An infrared remote-control receiver (38 kHz) in a classroom robot must see out but be shielded from daylight. Design the small filter in front of it.

Datum: the middle of the axle, x along it, y rearward, z up. The robot's front window is curved about the axle at radius 39.5 and is 3.2 thick. Its opening for this part tapers from 14.2 wide at z = -14.1 to 9.6 wide at z = -26, and widens slightly inward. The receiver sits at x = 0, z = -17.3 on a board whose front face is y = -28 and whose lower edge is z = -20.5. Keep 11 mm of width clear in front of it. A light mask fills the space above z = -12.

Children will push on it with a fingertip, and it may not come out forward. No screws can be reached here. The board goes in last, from behind, and must not be bent. We build 6,000 robots a year.

The filter is the material itself: polycarbonate dyed to pass infrared and stop visible light. It is also tough enough for fingers. Moulding gives the curved face directly.

The front fills the tapered opening with 0.1 a side and is sunk 0.6 below the window's skin. A flange 0.9 to 1.05 wide and 1.1 thick lies behind the window, so the pane cannot leave forward.

Backward it is held by two feet at x = ±6.2, each 1.2 x 5, that reach toward the board on both sides of the receiver. They leave 11.2 between them. A hollow with even walls of 1.4 would be narrower: 10.1 at z = -17.3, which misses the 11 by 0.9. It would also taper with the opening, so evenly thinner walls would clear the 11 at one height only. Beside the receiver the hollow's sides therefore stand upright, 11.03 apart at the face and 11.1 at the back, from the hollow's top at z = -15.6 to the feet's lower ends at z = -19.8. The wall above the hollow keeps its 1.4. That leaves side walls from 1.2 thick at the top to 0.4 at the bottom, 7 mm² in all on the two sides; a push of 50 N puts about 7 MPa on them, and polycarbonate bears about 60. The feet stop 0.1 short of the board, so its screws pull it onto its own posts and not onto the pane.

The block would be almost 4 thick if solid. I hollow it from behind to a face of 1.5 and walls of about 1.4, which cools evenly and gives the receiver a uniform filter. The side walls beside the receiver are thinner, but only 1.1 long from face to flange; the first mouldings must show that they fill.

CAD program (build123d, mm):

```python
"""Dark pane."""

import math
from functools import cache
from build123d import *

FACE = 54  # from the middle of the axle to where the body's bulge has narrowed to MOUTH_R
WAIST_R = 39.5
MOUTH_R = 34.8  # the body's radius at FACE
BARREL_END = 42.5
DRAFT = 1
DISH = 3  # degrees; the barrel's ends are shallow cones, far from the pane
WINDOW_BACK = 3.2
PANE_TOP_W, PANE_TIP_W, PANE_TOP_Z, PANE_TIP_Z, PANE_SINK = 14, 9.4, -14.2, -25.9, 0.6
BAFFLE_GAP = 0.1
PANE_FOOT_X = 6.2
PANE_FOOT_W = 1.2
PANE_FOOT_L = 5
RECEIVER_Z = -17.3  # the 38 kHz receiver looks through the dark pane
RECEIVER_W = 11.15  # the hollow's width there, drawn at the feet's ends; draft narrows it to 11.03 at the face, and 11 must stay clear
SENSOR_Y = -28
FRONT = Plane.XZ  # looks to -y


def slope(degrees):
    return math.tan(math.radians(degrees))


def dished(radius, height, way):
    """The corner, 5 further in, of a ring face that leans by DISH."""
    return radius - 5, height + way * 5 * slope(DISH)


def bulge(at, waist, inset=0):
    return waist - (waist - MOUTH_R) * (at / FACE) ** 2 - inset


def barrel_solid(start, end, waist, inset, edge=0, steps=()):
    """A bulged barrel about z. steps: further (radius, height) corners past its end, and past its start if it is symmetric."""
    arc = [(bulge(s, waist, inset), s) for s in (start, (start + end) / 2, end)]
    above, below = [arc[2], *steps], [arc[0], *[(r, -s) for r, s in steps if start == -end]]
    with BuildPart() as barrel:
        with BuildSketch(Plane.XZ) as outline:
            with BuildLine():
                ThreePointArc(*arc)
                Polyline(*above, (0, above[-1][1]), (0, below[-1][1]), *below[::-1])
            make_face()
            if edge:
                fillet([v for v in outline.vertices() if abs(v.X - arc[2][0]) < 0.001], edge)
        revolve(axis=Axis.Z)
    return barrel.part


@cache
def barrel(inset=0):
    """The barrel on the axle, or a layer that lies inset below its skin."""
    end = BARREL_END - inset
    with BuildPart() as body:
        add(barrel_solid(-end, end, WAIST_R, inset, 0 if inset else 0.5, [dished(bulge(end, WAIST_R, inset), end, -1)]), rotation=(0, 90, 0))
    return body.part


def pane_outline(grow=0):
    with BuildSketch(FRONT) as outline:
        Polygon((-PANE_TOP_W / 2, PANE_TOP_Z), (-PANE_TIP_W / 2, PANE_TIP_Z), (PANE_TIP_W / 2, PANE_TIP_Z), (PANE_TOP_W / 2, PANE_TOP_Z), align=None)
        if grow:
            offset(amount=grow, kind=Kind.INTERSECTION)
        fillet(outline.vertices(), 0.8)
    return outline.sketch


def forward(outline, grow=0):
    """An outline drawn out through the body's front, with draft; it has its true size at y = -36.5, 3 behind the skin's foremost line."""
    back, front = WAIST_R / 2, WAIST_R + 5
    with BuildPart() as prism:
        loft([Pos(0, -y, 0) * outline(grow + (WAIST_R - 3 - y) * slope(DRAFT)) for y in (back, front)], ruled=True)
    return prism.part


def straight(sketch):
    with BuildPart() as prism:
        extrude(sketch, amount=WAIST_R + 5, dir=(0, -1, 0))
    return prism.part


def layer(prism, outer, inner, of=barrel):
    """The curved plate that a prism cuts out between two depths below the skin."""
    with BuildPart() as plate:
        add(prism)
        add(of(outer), mode=Mode.INTERSECT)
        add(of(inner), mode=Mode.SUBTRACT)
    return plate.part


@cache
def make_dark_pane():
    """The 38 kHz receiver's daylight filter. Its feet stop 0.1 short of the sensor board, which shuts it in behind the window."""
    with BuildPart() as feet:
        with BuildSketch(FRONT.offset(BAFFLE_GAP - SENSOR_Y)):
            with Locations((-PANE_FOOT_X, RECEIVER_Z), (PANE_FOOT_X, RECEIVER_Z)):
                Rectangle(PANE_FOOT_W, PANE_FOOT_L)
        extrude(amount=6, taper=-0.6)
        add(barrel(WINDOW_BACK + 0.5), mode=Mode.INTERSECT)
    with BuildPart() as hollow:
        add(forward(pane_outline, -1.4))
        low, high = RECEIVER_Z - PANE_FOOT_L / 2, PANE_TOP_Z - 1.4
        with BuildSketch(FRONT.offset(BAFFLE_GAP - SENSOR_Y)):  # upright sides beside the receiver
            with Locations((0, (low + high) / 2)):
                Rectangle(RECEIVER_W, high - low)
        extrude(amount=10, taper=0.6)
    with BuildPart() as pane:
        add(layer(forward(pane_outline), PANE_SINK, WINDOW_BACK + 1.1))
        add(layer(straight(pane_outline(1.1)), WINDOW_BACK, WINDOW_BACK + 1.1))
        add(layer(hollow.part, PANE_SINK + 1.5, WINDOW_BACK + 2), mode=Mode.SUBTRACT)
        add(feet.part)
    return pane.part


result = make_dark_pane()
```
